- Removable rear panel that lets cool air into a bay with an air-cooled radio-frequency generator and vacuum pump. The generator draws 1,700 W and sends out up to 1,000 W; the pump draws 1,500 W. Up to 2,200 W thus stay as heat, and the air may warm by 20 K.
- Warm air leaves by another panel, through openings centred 220 mm above mid-height.
- Fingers must not get in.
- The panel fills a bay 610 mm wide and 840 mm high, flush with the cabinet.
- Four lugs with M5 threads stand at ±262, ±405 mm from the bay's centre. Their front faces are 1.5 mm behind the cabinet's face. Each reaches from 8 to 22 mm from its rail, and its root crosses to the rail 21.5 mm behind the face.
- The lugs are welded on and may be out of place by some tenths of a millimetre.
- Indoors; 40 a year.

Air should come in low, since it leaves high. I put 84 slots in the lower half, centred 220 mm below the middle, in 14 rows of six. Each is 60 x 6 mm, too narrow for a finger, and together they open about 296 cm².

To carry off 2,200 W at 20 K of warming takes 2,200 / (1.2 x 1,005 x 20) = 0.091 m³/s, or 3.1 m/s through the slots. Whether the fans of generator and pump draw that much has to be tested.

The panel is 1.5 mm DC01, so its face comes flush when it lies on the lugs. It measures 604 x 834 mm, with 3 mm gaps. The flanges are 20 mm deep: they stiffen the slotted sheet and end 1.5 mm short of the lugs' roots.

Four 6.6 mm holes take the M5 screws. The 0.8 mm of play on every side covers the scatter of the welded lugs. Slots and holes are laser cut in one go before folding.

CAD program (build123d, mm):

```python
"""Vent panel."""

import math
from collections import namedtuple
from itertools import product as every
from build123d import *

X, Y, Z, ORIGIN = Vector(1, 0, 0), Vector(0, 1, 0), Vector(0, 0, 1), (0, 0, 0)
CUT = Mode.SUBTRACT


def pair(half, about=0):
    """The two values that lie half to either side of about."""
    return (about - half, about + half)


def row(count, pitch, about=0):
    return tuple(about + (k - (count - 1) / 2) * pitch for k in range(count))


def grid(xs, ys, zs):
    """Every point with one of these x, y and z."""
    return list(every(*(v if isinstance(v, (tuple, list)) else (v,) for v in (xs, ys, zs))))


CLEARANCE = {3: 3.4, 4: 4.5, 5: 5.5, 6: 6.6, 8: 9, 10: 11}
LENGTH, DEPTH, HEIGHT = 2120, 1180, 1750
TUBE = 40
SILL_Z, WAIST_Z, END_WAIST_Z, HEAD_Z = 105, 985, 925, HEIGHT - TUBE  # undersides of the rails
POST_X = (LENGTH - TUBE) / 2
INNER_Y = DEPTH / 2 - TUBE
UPPER_MULLIONS, LOWER_MULLIONS = (-510, 585), (-770, -120, 530)
SHEET, BEND_R, DOOR_DEPTH = 1.5, 1.5, 20
DOOR_GAP = 3
DOOR_SPLIT_X = 5  # between the chamber door and the control door
PIVOT_IN, PIVOT_DEPTH, BUSH_D = 15, 10, 8  # from the hinge edge and from the face
CATCH_IN = 42
STRIKE_W, STRIKE_H, STRIKE_DEPTH = 40, 18, 24  # the tab that a catch pulls on
PANEL_SCREW_IN = 40
PANEL_LUG_SCREW = 15
PULL_W, PULL_H, PULL_IN, PULL_RIM = 48, 112, 57, 4
VENT_SLOT, VENT_PITCH = (60, 6), (75, 14)
Leaf = namedtuple("Leaf", "piece side across heights hinge")
UPPER, LOWER = (WAIST_Z + TUBE, HEAD_Z), (SILL_Z + TUBE, WAIST_Z)
END_UPPER, END_LOWER = (END_WAIST_Z + TUBE, HEAD_Z), (SILL_Z + TUBE, END_WAIST_Z)


def bays(mullions):
    posts = sorted((-POST_X, *mullions, POST_X))
    return [(a + TUBE / 2, b - TUBE / 2) for a, b in zip(posts, posts[1:])]


def halves(bay, split):
    return (bay[0], split + DOOR_GAP / 2), (split - DOOR_GAP / 2, bay[1])


FRONT_UPPER, FRONT_LOWER = bays(UPPER_MULLIONS), bays(LOWER_MULLIONS)
REAR_UPPER, REAR_LOWER = bays([-x for x in UPPER_MULLIONS]), bays([-x for x in LOWER_MULLIONS])
FRONT_PAIR, REAR_PAIR, END_PAIR = halves(FRONT_UPPER[1], DOOR_SPLIT_X), halves(REAR_UPPER[1], sum(REAR_UPPER[1]) / 2), halves(pair(INNER_Y), 0)
LEAVES = {
    "narrow panel": Leaf("Narrow panel", "front", FRONT_LOWER[0], LOWER, 0),
    "load door": Leaf("Load door", "front", FRONT_UPPER[0], UPPER, -1),
    "chamber door": Leaf("Chamber door", "front", FRONT_PAIR[0], UPPER, -1),
    "control door": Leaf("Control door", "front", FRONT_PAIR[1], UPPER, 1),
    "unload door": Leaf("Unload door", "front", FRONT_UPPER[2], UPPER, 1),
    "generator door": Leaf("Lower door", "front", FRONT_LOWER[1], LOWER, -1),
    "pump door": Leaf("Lower door", "front", FRONT_LOWER[2], LOWER, 1),
    "stop door": Leaf("Stop door", "front", FRONT_LOWER[3], LOWER, -1),
    "right front door": Leaf("End door", "right", END_PAIR[0], END_UPPER, -1),
    "right rear door": Leaf("End door", "right", END_PAIR[1], END_UPPER, 1),
    "front fan door": Leaf("Front fan door", "right", END_PAIR[0], END_LOWER, -1),
    "rear fan door": Leaf("Rear fan door", "right", END_PAIR[1], END_LOWER, 1),
    "left rear door": Leaf("End door", "left", END_PAIR[0], END_UPPER, -1),
    "left front door": Leaf("End door", "left", END_PAIR[1], END_UPPER, 1),
    "rear gas door": Leaf("Gas door", "left", END_PAIR[0], END_LOWER, -1),
    "front gas door": Leaf("Gas door", "left", END_PAIR[1], END_LOWER, 1),
    "unload panel": Leaf("Unload panel", "rear", REAR_UPPER[0], UPPER, 0),
    "right service door": Leaf("Service door", "rear", REAR_PAIR[0], UPPER, -1),
    "left service door": Leaf("Service door", "rear", REAR_PAIR[1], UPPER, 1),
    "load panel": Leaf("Load panel", "rear", REAR_UPPER[2], UPPER, 0),
    "mains panel": Leaf("Mains panel", "rear", REAR_LOWER[0], LOWER, 0),
    "exhaust panel": Leaf("Exhaust panel", "rear", REAR_LOWER[1], LOWER, 0),
    "vent panel": Leaf("Vent panel", "rear", REAR_LOWER[2], LOWER, 0),
    "inlet panel": Leaf("Inlet panel", "rear", REAR_LOWER[3], LOWER, 0),
}
VENT_UP = 220


def facing(at=ORIGIN, z=Z, x=None):
    """The place at a point, with its z axis and, if it matters, its x axis."""
    return Plane(at, x_dir=x or (Y if abs(z.X) > 0.9 else X), z_dir=z).location


def plate(xs, ys, zs, r=0, mode=Mode.ADD):
    """A rectangle between these limits, with corners of radius r, extruded along z."""
    with BuildSketch(Plane.XY.offset(min(zs))) as outline:
        with Locations((sum(xs) / 2, sum(ys) / 2)):
            Rectangle(abs(xs[1] - xs[0]), abs(ys[1] - ys[0]))
        if r:
            fillet(outline.vertices(), r)
    extrude(outline.sketch, abs(zs[1] - zs[0]), dir=Z, mode=mode)


def sketch_of(corners, plane):
    """An outline of corners (u, v) or (u, v, radius)."""
    with BuildSketch(plane) as outline:
        Polygon(*[corner[:2] for corner in corners], align=None)
        for u, v, r in (corner for corner in corners if len(corner) == 3):
            fillet(outline.vertices().sort_by_distance((u, v, 0))[0], r)
    return outline.sketch


def prism(corners, along, limits, mode=Mode.ADD):
    """An outline, extruded along X (u, v = y, z), Y (x, z) or Z (x, y)."""
    plane = Plane.YZ if along == X else Plane.XZ if along == Y else Plane.XY
    extrude(sketch_of(corners, Plane(along * min(limits), plane.x_dir, plane.z_dir)), abs(limits[1] - limits[0]), dir=along, mode=mode)


def folded(path, t, along, limits, r=None):
    """Sheet of thickness t on the left of a path with square bends of inside radius r, or else t, extruded like a prism."""
    r = r or t
    points = [Vector(*p) for p in path]
    lefts = [Z.cross((b - a).normalized()) for a, b in zip(points, points[1:])]
    near, far = [path[0]], [tuple(points[0] + lefts[0] * t)[:2]]
    for point, before, after in zip(points[1:], lefts, lefts[1:]):
        turns_left = before.cross(after).Z > 0
        near.append((point.X, point.Y, r + t if turns_left else r))
        far.append((*tuple(point + (before + after) * t)[:2], r if turns_left else r + t))
    prism([*near, path[-1], tuple(points[-1] + lefts[-1] * t)[:2], *far[::-1]], along, limits)


def rod(d, length, starts=(ORIGIN,), way=Z, mode=Mode.ADD):
    with Locations(*[facing(start, way) for start in starts]):
        Cylinder(d / 2, length, align=(Align.CENTER, Align.CENTER, Align.MIN), mode=mode)


def drill(d, depth, mouths=(ORIGIN,), way=-Z):
    rod(d, depth, mouths, way, CUT)


def slots(length, width, depth, mouths, angle=0):
    """Round-ended slots, cut down from their mouths."""
    with BuildSketch(*[Plane(mouth) for mouth in mouths]) as outline:
        SlotOverall(length, width, rotation=angle)
    extrude(outline.sketch, depth, dir=-Z, mode=CUT)


def strike(flange, along, middle):
    """A tab folded in from the edge of a pan's flange, which lies that far from the pan's middle."""
    path = [(flange, -2 * (BEND_R + SHEET)), (flange, -STRIKE_DEPTH), (flange - math.copysign(STRIKE_H, flange), -STRIKE_DEPTH)]
    folded(path[::-1] if flange > 0 else path, SHEET, along, pair(STRIKE_W / 2, middle))


def on_lugs(leaf):
    """The rear panels are screwed from outside, to lugs on the rails."""
    return leaf.side == "rear" and not leaf.hinge


def leaf_size(leaf):
    return leaf.across[1] - leaf.across[0] - 2 * DOOR_GAP, leaf.heights[1] - leaf.heights[0] - 2 * DOOR_GAP


def fixing_xs(leaf):
    """Where a door's pivots or a panel's screws stand along its top and bottom edges."""
    half = leaf_size(leaf)[0] / 2
    return (leaf.hinge * (half - PIVOT_IN),) if leaf.hinge else pair(half - PANEL_SCREW_IN)


def lug_screws(leaf):
    return grid(fixing_xs(leaf), pair(leaf_size(leaf)[1] / 2 + DOOR_GAP - PANEL_LUG_SCREW), 0)


def from_free_edge(leaf, distance):
    return -leaf.hinge * (leaf_size(leaf)[0] / 2 - distance)


def pan(width, height, depth=DOOR_DEPTH):
    """A sheet with its face on z = 0 and four flanges folded back."""
    corner = BEND_R + SHEET
    folded([(width / 2, -depth), (width / 2, 0), (-width / 2, 0), (-width / 2, -depth)], SHEET, Y, pair(height / 2 - corner))
    folded([(height / 2, -depth), (height / 2, 0), (-height / 2, 0), (-height / 2, -depth)], SHEET, X, pair(width / 2 - corner))


def leaf_pan(name):
    """A leaf's pan, with the holes for its pivots and pull, or for its screws. A door that serves either hand has a strike at both ends."""
    leaf = LEAVES[name]
    width, height = leaf_size(leaf)
    pan(width, height)
    if on_lugs(leaf):
        drill(CLEARANCE[6], SHEET, lug_screws(leaf))  # a size up, for the scatter of the weldment
    else:
        drill(BUSH_D, height, grid(fixing_xs(leaf), height / 2, -PIVOT_DEPTH), -Y)
    if leaf.hinge:
        opening((PULL_W - 2 * PULL_RIM, PULL_H - 2 * PULL_RIM), (from_free_edge(leaf, PULL_IN), 0))
        for hand in sorted({other.hinge for other in LEAVES.values() if other.piece == leaf.piece}):
            strike(hand * leaf.hinge * height / 2, X, from_free_edge(leaf, CATCH_IN))


def opening(size, at=ORIGIN, r=2):
    plate(pair(size[0] / 2, at[0]), pair(size[1] / 2, at[1]), (-SHEET, 0), r, CUT)


with BuildPart() as panel:
    leaf_pan("vent panel")
    slots(*VENT_SLOT, SHEET, grid(row(6, VENT_PITCH[0]), row(14, VENT_PITCH[1], -VENT_UP), 0))

result = panel.part
```
